Inside a robot's forearm a drive shaft made of steel tube, 41.275 mm outside with a 3 mm wall, needs a splined socket at each end. Design the socket piece; both ends use it, so 3,000 a year.

The splined ends that enter it have 38 teeth of module 1 with 25° flanks, are 39.6 mm over the tips and at most 39 mm long. One of them narrows to a 34 mm tip, and the fitter has to find it through a hand hole, half blind. From the socket's mouth to the end of the tube there are 58 mm. A second shaft, 25 mm at its thickest, runs through the middle of everything. Torque reverses constantly and peaks at 63 N m; speed is about 2,600 rpm.

Torque is small for this diameter, so fretting of the constantly reversing spline matters more than strength. Tempered 42CrMo4 suits that; the cost is that the piece must be warm when it is welded to the tube.

It is 47 mm outside and 72 mm long. The first 58 mm hold the spline, 40 mm at its roots and 36.5 mm at its tips. Behind it a 41.4 mm bore takes 14 mm of the tube. That bore is wider than the spline, so a broach passes right through and needs no chip groove. The way through also stays well clear of the 25 mm inner shaft.

At the mouth a 45° chamfer opens to 40.9 mm. It catches the 34 mm tip even when that is 3 mm off line. The piece is turned from bar first, then broached.

The part in CadQuery (millimetres):

```python
"""A5 spline sleeve."""

import math
import cadquery as cq


def polar(r, angle):
    return r * math.cos(math.radians(angle)), r * math.sin(math.radians(angle))


EDGE = 0.5
SPLINE_PLAY = 0.03
SPLINE_ANGLE = 25
TUBE_D = 41.275
SLEEVE_D, SPLINE = 47, 40  # outside, spline: broached right through, then welded onto the tube
SOCKET_L, SLEEVE_L, SOCKET_MOUTH = 58, 72, 2.2  # the chamfer catches a shaft's pointed end


def involute(angle):
    return math.tan(angle) - angle


def flanks(module, teeth, pressure, thinning, root, tip, count=3):
    """For each tooth, points up its one flank and down the other. The first tooth lies on x."""
    r, pressure = module * teeth / 2, math.radians(pressure)
    half = lambda q: (math.pi * module / 2 - thinning) / (2 * r) + involute(pressure) - involute(math.acos(r * math.cos(pressure) / q))
    radii = [root + (tip - root) * k / (count - 1) for k in range(count)]
    return [[polar(q, 360 * k / teeth + side * math.degrees(half(q))) for q in radii[::-side]] for k in range(teeth) for side in (-1, 1)]


def spline_socket(size, z0, z1):
    sides = flanks(1, size - 2, SPLINE_ANGLE, -SPLINE_PLAY, size / 2 - 2.15, size / 2)
    teeth = cq.Workplane("XY", origin=(0, 0, z0)).moveTo(*sides[0][0])
    for rise, fall, following in zip(sides[::2], sides[1::2], sides[2::2] + sides[:1]):
        teeth = (
            teeth.threePointArc(rise[1], rise[2])
            .lineTo(*fall[0])
            .threePointArc(fall[1], fall[2])
            .lineTo(*following[0])
        )
    return teeth.close().extrude(z1 - z0)


outside = SLEEVE_D / 2
bore = (SPLINE - 3.5) / 2
tube = round(TUBE_D + 0.1, 1) / 2

# The closed half section (radius, z), with its square outer corners broken.
profile = [
    (bore + SOCKET_MOUTH, 0),
    (outside - EDGE, 0),
    (outside, EDGE),
    (outside, SLEEVE_L - EDGE),
    (outside - EDGE, SLEEVE_L),
    (tube + EDGE, SLEEVE_L),
    (tube, SLEEVE_L - EDGE),
    (tube, SOCKET_L),
    (bore + EDGE, SOCKET_L),
    (bore, SOCKET_L - EDGE),
    (bore, SOCKET_MOUTH),
]

sleeve = (
    cq.Workplane("XZ")
    .polyline(profile)
    .close()
    .revolve(360, (0, 0, 0), (0, 1, 0))
    .cut(spline_socket(SPLINE, 0, SOCKET_L + 1))
)

result = sleeve
```
